A signal light stands beside the mast of a driverless carrier, about 1.9 m up. Design what it stands on.

1. The mast is an upright steel tube, 130 mm outside, that may be welded to.
2. The light is 70 mm in diameter, 334 mm high and weighs 0.5 kg. Its foot takes four M4 screws from below, on a 54 mm circle.
3. Its 8 mm lead leaves through the middle of the foot and enters the mast through a hole 64 mm lower.
4. Someone may knock the top of the light with 100 N. Nothing may bend for good.
5. A screwdriver must reach all four screws with the mast in place.
6. No corners that catch clothing. Six a year.

The knock decides the thickness, not the light's weight. 100 N at 334 mm is 33 N m; on a strip 90 mm wide and 6 mm thick that is 62 MPa. At 3 mm it would be 247 MPa, past the yield of S235.

So it is one flat piece of 6 mm S235, laser-cut, with no fold. One end is cut to the mast's 65 mm radius, which gives a curved seam the full 90 mm wide for the weld. The other end is a half circle round the light, so there are no corners.

The light's axis stands 112 mm from the mast's. That leaves 12 mm between light and tube, and puts the nearest screws 30 mm from the tube, enough for a driver from below. An 18 mm hole in the middle passes the lead. The four 4.5 mm screw holes are narrower than the plate is thick, so they are drilled in a jig.

The model, in CadQuery:

```python
"""Light shelf."""

import math
import cadquery as cq

CLEAR = {3: 3.4, 4: 4.5, 5: 5.5, 6: 6.6, 8: 9, 10: 11, 12: 13.5, 16: 17.5}
MAST_D = 130
MAST_R = MAST_D / 2
SHELF_T, SHELF_W = 6, 90
STACK_AT = 112
STACK_PCD = 54


def circle_of(d, count, start=0, x=0, y=0):
    turns = [math.radians(start + 360 * k / count) for k in range(count)]
    return [(x + d / 2 * math.cos(a), y + d / 2 * math.sin(a)) for a in turns]


def mast_shelf(reach):
    """Along X from the mast's axis, coped to the tube."""
    half = SHELF_W / 2
    cope = math.sqrt(MAST_R**2 - half**2)
    return (
        cq.Workplane("XY")
        .moveTo(cope, -half)
        .lineTo(reach, -half)
        .threePointArc((reach + half, 0), (reach, half))
        .lineTo(cope, half)
        .threePointArc((MAST_R, 0), (cope, -half))
        .close()
        .extrude(SHELF_T)
    )


shelf = (
    mast_shelf(STACK_AT)
    .cut(cq.Workplane("XY").center(STACK_AT, 0).circle(18 / 2).extrude(SHELF_T))
    .cut(
        cq.Workplane("XY")
        .pushPoints(circle_of(STACK_PCD, 4, 45, STACK_AT))
        .circle(CLEAR[4] / 2)
        .extrude(SHELF_T)
    )
)

result = shelf
```
